- This tube leads two 5 mm coaxial cables up from a radar antenna. The operator also grips it to lift the antenna: 100 N along its axis.
- Datum: mouth of the sleeve that holds its foot, z up.
- Sleeve: bored 25.5 down to a shoulder at z −48, where the bore narrows to 24. An O-ring for a 25 mm shaft, 2 mm cord, waits at z −28 and must not be cut on entry.
- Three M3 screws, 120° apart, come in radially at z −15. Their tips have a 0.35 chamfer.
- The cables leave at z 328 through a bought rubber plug, 20 in diameter and 10 long, with two 5 mm holes 7.5 apart. It seals only when squeezed all round, and ends flush with the tube.
- Rain runs down the outside; none may get in. The antenna is close by, so the tube must not echo.
- Yearly need: 5.

A non-metal tube that fits a 25.5 mm bore is 25 mm polypropylene water pipe. It is sawn a little long, and its ends are turned to leave 377 mm. The 16.6 mm bore passes both cables, which span 12.5 mm.

The foot is coned from 25 to 23 mm over 2 mm. The cone opens the O-ring without cutting it, then seats on the shoulder's 24 mm edge and fixes the height.

Through-holes for the screws would let water in. Instead there are three blind dimples, 3.2 mm wide and 1.5 deep, 34 mm above the foot. Behind the chamfer each tip bears over 1.15 mm, so 100 N gives 100 / (3 x 3 x 1.15) = 10 MPa, under half of PP's yield.

At the top a seat of 18.5 mm, 10 deep, takes the 20 mm plug. It shrinks the plug's section by 14 %, which closes the rubber on the cables. Chamfers of 0.5 mm ease it in.

The part in CadQuery (millimetres):

```python
"""Upper mast. Its foot lies on z = 0, 49 mm below the sleeve's mouth."""

from math import cos, radians, sin
import cadquery as cq

PIPE_D, PIPE_WALL = 25, 4.2
LEAD_IN = 0.5
MAST_TOP = 982
SLEEVE_Z = 502
SLEEVE_L = 152
SLEEVE_SCREW_IN = 15
SLEEVE_SCREWS = 3
SLEEVE_BORE = 24
SLEEVE_SEAT_L = 48
DIMPLE_D, DIMPLE_DEEP = 3.2, 1.5  # three of the sleeve's six screws stand in these; the other three hold the pipe below
NOSE_D, NOSE_L = 23, 2  # the upper pipe's cone opens the O-ring, and then seats on the sleeve's shoulder
GROMMET_SEAT_D = 18.5
GROMMET_L = 10
UPPER_MAST_Z = SLEEVE_Z + SLEEVE_L - SLEEVE_SEAT_L - NOSE_L * (SLEEVE_BORE - NOSE_D) / (PIPE_D - NOSE_D)

SLEEVE_HOLES = [(z, (cos(radians(a)), sin(radians(a)), 0)) for z in (SLEEVE_SCREW_IN, SLEEVE_L - SLEEVE_SCREW_IN) for a in range(-90, 270, 360 // SLEEVE_SCREWS)]
UPPER_MAST_L = MAST_TOP - UPPER_MAST_Z
UPPER_DIMPLES = [(SLEEVE_Z + z - UPPER_MAST_Z, way) for z, way in SLEEVE_HOLES[SLEEVE_SCREWS:]]


def dimples(body, places):
    """Blind, so that no water gets into the mast."""
    for z, way in places:
        plane = cq.Plane(origin=(0, 0, z), xDir=(0, 0, 1), normal=way)
        body = body.cut(cq.Workplane(plane).workplane(offset=PIPE_D / 2 - DIMPLE_DEEP).circle(DIMPLE_D / 2).extrude(PIPE_WALL))
    return body


bore, seat, outside = PIPE_D / 2 - PIPE_WALL, GROMMET_SEAT_D / 2, PIPE_D / 2
mast = (
    cq.Workplane("XZ")
    .polyline([(bore, 0), (NOSE_D / 2, 0), (outside, NOSE_L), (outside, UPPER_MAST_L), (seat, UPPER_MAST_L), (seat, UPPER_MAST_L - GROMMET_L), (bore, UPPER_MAST_L - GROMMET_L)])
    .close()
    .revolve(360, (0, 0, 0), (0, 1, 0))
    .faces(">Z")
    .edges()
    .chamfer(LEAD_IN)
)

result = dimples(mast, UPPER_DIMPLES)
```
